Table tennis bats wear out, and staff must change one in two minutes. This part ends the bat's handle and plugs into the robot's wrist.

Datum: the wrist hub's front face on the stem axis, z toward the blade, mm.
- Hub: 36 outside, with a bore of 26, 13 deep. One M4 set screw enters it at z −8, square to the blade's face.
- Blade: 6.5 mm plywood. Its tang is 34 wide at z 17 and 26 wide at its end, z 1. A 4 mm cross pin passes it at z 9.
- Blade and part stay together for good.
- Loads at each hit: 5 N m of bending across the face, 0.8 N m of twist, 13 N of pull.
- The bat must always go in at the same angle, and must not fly out if the screw works loose.
- 200 a year with the robots.

The part is round apart from a slot and two flats, so it is turned from aluminium bar and those three are milled. A 26 mm spigot, 12.5 mm long with 0.04 mm of play, fills the hub's bore and carries the bending. In front of it the body widens from 28 to 36 mm, to hold the full width of the tang.

The slot is 6.85 mm wide, which leaves room for glue on both faces of the plywood. It is 16.5 mm deep and ends just in front of the hub. A cross pin pressed into a 3.98 mm reamed hole holds the blade if the glue fails.

The set screw bears on a flat 1 mm deep, parallel to the blade's face, which sets the angle. The flat is only 5.6 mm long and closed at both ends, so a slack screw still traps the bat, but only until it has backed out 1 mm, which is 1.4 turns. So the screw must have a nylon patch in its thread, and a new one goes in with each bat.

The bat looks the same either way round. With a flat on one side only, a bat that goes in half a turn out has the screw bearing on the round spigot, where nothing sets the angle or traps the bat. So there is a second flat opposite the first, also 5.6 mm long and 1 mm deep, and the bat may go in either way round.

CAD program (build123d, mm):

```python
"""Paddle ferrule. z runs toward the blade, but the hub's front face lies at z = 374 here, not at 0; x is square to the blade's face."""

import math
from collections import namedtuple
from functools import cache
from build123d import *

HUB_D = 36
HUB_END = -374
FERRULE_END = -391
BLADE_T = 6.5
FIT = 0.04
WRIST_SHAFT_Y = (-183, -361)
FERRULE_D = 26
TANG_L = 21
FERRULE_PIN_Y = -383
NOTCH_W = 5.6


def sin(a):
    return math.sin(math.radians(a))


def cos(a):
    return math.cos(math.radians(a))


def outline(corners):
    """A closed wire through corners (u, v) or (u, v, radius)."""
    spots, runs = [Vector(*c[:2]) for c in corners], []
    for k, corner in enumerate(corners):
        here, radius = spots[k], corner[2] if len(corner) > 2 else 0
        back, on = (spots[k - 1] - here).normalized(), (spots[(k + 1) % len(spots)] - here).normalized()
        half = back.get_angle(on) / 2
        leg = radius * cos(half) / sin(half)
        runs.append([here + back * leg, here + (back + on).normalized() * (radius / sin(half) - radius), here + on * leg] if radius > 0 else [here])
    edges = []
    for run, following in zip(runs, runs[1:] + runs[:1]):
        if len(run) == 3:
            edges.append(Edge.make_three_point_arc(*run))
        if (following[0] - run[-1]).length > 1e-6:
            edges.append(Edge.make_line(run[-1], following[0]))
    return Wire(edges)


def across(axis, at=0):
    """The plane square to an axis; its coordinates are the other two, in their order."""
    return {"x": Plane.YZ.offset(at), "y": Plane.XZ.offset(-at), "z": Plane.XY.offset(at)}[axis]


def figure(corners, axis="z", at=0):
    return across(axis, at) * Face(outline(corners))


def block(x0, x1, y0, y1, z0, z1):
    return Solid.make_box(abs(x1 - x0), abs(y1 - y0), abs(z1 - z0), Plane((min(x0, x1), min(y0, y1), min(z0, z1))))


def half_section(profile):
    """The face to revolve about z, from corners (diameter, z) or (diameter, z, radius)."""
    return figure([(d / 2, *rest) for d, *rest in profile], "y")


def cut(*solids):
    add(solids, mode=Mode.SUBTRACT)


LEFT = (-1, 0, 0)
PITCH = {3: 0.5, 4: 0.7, 5: 0.8, 6: 1, 10: 1.5, 12: 1.75}
DRILL_POINT = 0.3  # of the diameter, at 118 degrees
Drilling = namedtuple("Drilling", "at way d depth kind through head sunk", defaults=(True, 0, 0))


def plain(d, points, way, depth, kind="drill"):
    return [Drilling(Vector(p), Vector(way), d, depth, kind) for p in points]


def core_of(hole):
    """Diameter and full depth of the drill, which may go before a tap or a reamer."""
    if hole.kind == "tap":
        return round(hole.d - PITCH[hole.d] + 0.01, 1), hole.depth + (0 if hole.through else 3 * PITCH[hole.d])
    if hole.kind == "ream":
        return round(hole.d - 0.2, 1), hole.depth + (0 if hole.through else 0.6)
    return hole.d, hole.depth


def drill(holes):
    """Cuts the holes into the piece that is being built."""
    tools = []
    for hole in holes:
        profile = [(0, 0), (hole.head, 0), (hole.head, hole.sunk), (hole.d, hole.sunk)] if hole.sunk else [(0, 0), (hole.d, 0)]
        profile.append((hole.d, hole.depth))
        if hole.through:
            profile.append((0, hole.depth))
        else:
            d, depth = core_of(hole)
            profile += [(d, hole.depth), (d, depth), (0, depth + DRILL_POINT * d)]
        tools.append(Plane(hole.at, z_dir=hole.way) * Solid.revolve(half_section(profile), 360, Axis.Z))
    cut(*tools)


def eased(profile, *corners, by=0.5):
    """The profile with a 45 degree lead-in at the corners of these numbers."""
    result = []
    for k, (d, z) in enumerate(profile):
        for nd, nz in (profile[k - 1], profile[(k + 1) % len(profile)]) if k in corners else [(d, z)]:
            result.append((d + 2 * by * ((nd > d) - (nd < d)), z + by * ((nz > z) - (nz < z))))
    return result


SHAFT_BACK, SHAFT_FRONT = (-y for y in WRIST_SHAFT_Y)
HUB_SCREWS_Z = (SHAFT_FRONT - 6, SHAFT_FRONT + 5)
HUB_NOTCHES = [(z - NOTCH_W / 2, z + NOTCH_W / 2) for z in HUB_SCREWS_Z]  # closed at both ends, so that a slack screw still traps the paddle
FERRULE_PROFILE = eased([(0, SHAFT_FRONT + 0.5), (FERRULE_D - FIT, SHAFT_FRONT + 0.5), (FERRULE_D - FIT, -HUB_END), (FERRULE_D + 2, -HUB_END), (HUB_D, -FERRULE_END - 5), (HUB_D, -FERRULE_END), (0, -FERRULE_END)], 1)
FERRULE_HOLES = plain(3.98, [(HUB_D / 2, 0, -FERRULE_PIN_Y)], LEFT, HUB_D, "ream")
FERRULE_FLAT = FERRULE_D / 2 - 1
SLOT_W, SLOT_FLOOR = BLADE_T + 0.35, -FERRULE_END - TANG_L + 4.5


@cache
def make_paddle_ferrule():
    with BuildPart() as ferrule:
        revolve(half_section(FERRULE_PROFILE), Axis.Z)
        cut(block(-SLOT_W / 2, SLOT_W / 2, -HUB_D, HUB_D, SLOT_FLOOR, -FERRULE_END))
        cut(*[block(side * FERRULE_FLAT, side * HUB_D, -HUB_D, HUB_D, *HUB_NOTCHES[1]) for side in (-1, 1)])  # the flats clock the blade, either way round
        drill(FERRULE_HOLES)
    return ferrule.part


result = make_paddle_ferrule()
```
